A compound gear is needed for the slow end of a toy robot's gearbox, 40,000 a year, turning freely on a fixed 2 mm pin in grease at up to 720 rpm. On a parallel axis 12 mm away, a 16-tooth acetal pinion of module 0.5 drives it at 2:1, with teeth from z = 0.8 to 5.25 mm, and a 36-tooth acetal gear from z = 5.4 to 7.7 mm, with its profile shifted by -0.3, is driven by it at 3:1. It has the room from z = 3.25 to 8.0 mm, and at stall it must pass 8.7 N to the slow gear.

The ratios call for 32 and 12 teeth, and module 0.5 puts both meshes on 12 mm centres. The gear is moulded in one piece from PA6, since both mating gears are acetal and teeth running on their own material wear faster.

The 32-tooth wheel is 17 mm across, so it must stay below the slow gear that it overlaps. It takes z = 3.4 to 4.9, which leaves 0.5 mm under that gear. Its 1.5 mm of width is enough for the lighter first mesh.

The 12-tooth pinion fills the rest, up to z = 7.85, and overlaps the slow gear's full 2.3 mm. There the teeth see about 8.7 / (2.3 x 0.5 x 0.33) = 23 MPa at stall. A profile shift of +0.3 keeps so few teeth from being undercut and matches the mate's -0.3.

The bore is 2.2 mm, with a lead-in at the lower end, and 0.15 mm stays free at each end.

CAD program (build123d, mm):

```python
"""Third gear."""

from math import acos, cos, degrees, pi, radians, sin, tan
from build123d import *

PLAY = 0.2  # of a moulded or punched bore on its pin
LEAD_IN = 0.3
CASE_T = 18.6
CASE_FLOOR = 1.3
PIN_D = 2
MODULE, PRESSURE_ANGLE, BACKLASH, END_PLAY, ROOT_R = 0.5, 20, 0.1, 0.15, 0.12
SMALL_TEETH = 12
MID_WHEEL_TEETH = 32
SMALL_SHIFT = 0.3
THIRD_Z = 3.4
THIRD_W = 1.5
ROOM_Z = CASE_T / 2 - CASE_FLOOR


def polar(r, angle):
    return r * cos(radians(angle)), r * sin(radians(angle))


def level(z):
    return Plane.XY.offset(z)


def half_section(*points):
    """A section through (radius, z) points, to be revolved about Z."""
    with BuildSketch(Plane.XZ) as section:
        with BuildLine():
            Polyline(*points, close=True)
        make_face()
    return section.sketch


def tooth_half_angle(teeth, shift, r):
    """Half the angle, in radians, that an involute tooth takes up at radius r."""
    pitch_r, alpha = MODULE * teeth / 2, radians(PRESSURE_ANGLE)
    thickness = MODULE * (pi / 2 + 2 * shift * tan(alpha)) - BACKLASH / 2
    there = acos(min(1, pitch_r * cos(alpha) / r))
    return thickness / (2 * pitch_r) + tan(alpha) - alpha - tan(there) + there


def spur(teeth, shift, z, gap_first=False):
    """A gear's outline at height z, with a tooth (or a gap) on +X."""
    pitch_r = MODULE * teeth / 2
    root, tip = pitch_r - MODULE * (1.25 - shift), pitch_r + MODULE * (1 + shift)
    foot = root + ROOT_R
    start = max(foot, pitch_r * cos(radians(PRESSURE_ANGLE)))
    flank = (start, 0.6 * start + 0.4 * tip, tip)

    def at(k, side, r):
        return polar(r, (k + gap_first / 2) * 360 / teeth + side * degrees(tooth_half_angle(teeth, shift, r)))

    with BuildSketch(level(z)) as gear:
        with BuildLine():
            for k in range(teeth):
                for side in (-1, 1):
                    ThreePointArc(*(at(k, side, r) for r in flank))
                    if start > foot:
                        Line(at(k, side, foot), at(k, side, start))
                Line(at(k, -1, tip), at(k, 1, tip))
                ThreePointArc(at(k, 1, foot), at(k + 0.5, 0, root), at(k + 1, -1, foot))
        make_face()
    return gear.sketch


def bore(d, bottom, top):
    """A through bore with a lead-in at its lower end."""
    return half_section((0, bottom), (d / 2 + LEAD_IN, bottom), (d / 2, bottom + LEAD_IN), (d / 2, top), (0, top))


with BuildPart() as gear:
    extrude(spur(MID_WHEEL_TEETH, 0, THIRD_Z), amount=THIRD_W)
    extrude(spur(SMALL_TEETH, SMALL_SHIFT, THIRD_Z + THIRD_W, gap_first=True), amount=ROOM_Z - END_PLAY - THIRD_Z - THIRD_W)
    revolve(bore(PIN_D + PLAY, THIRD_Z, ROOM_Z), Axis.Z, mode=Mode.SUBTRACT)

result = gear.part
```
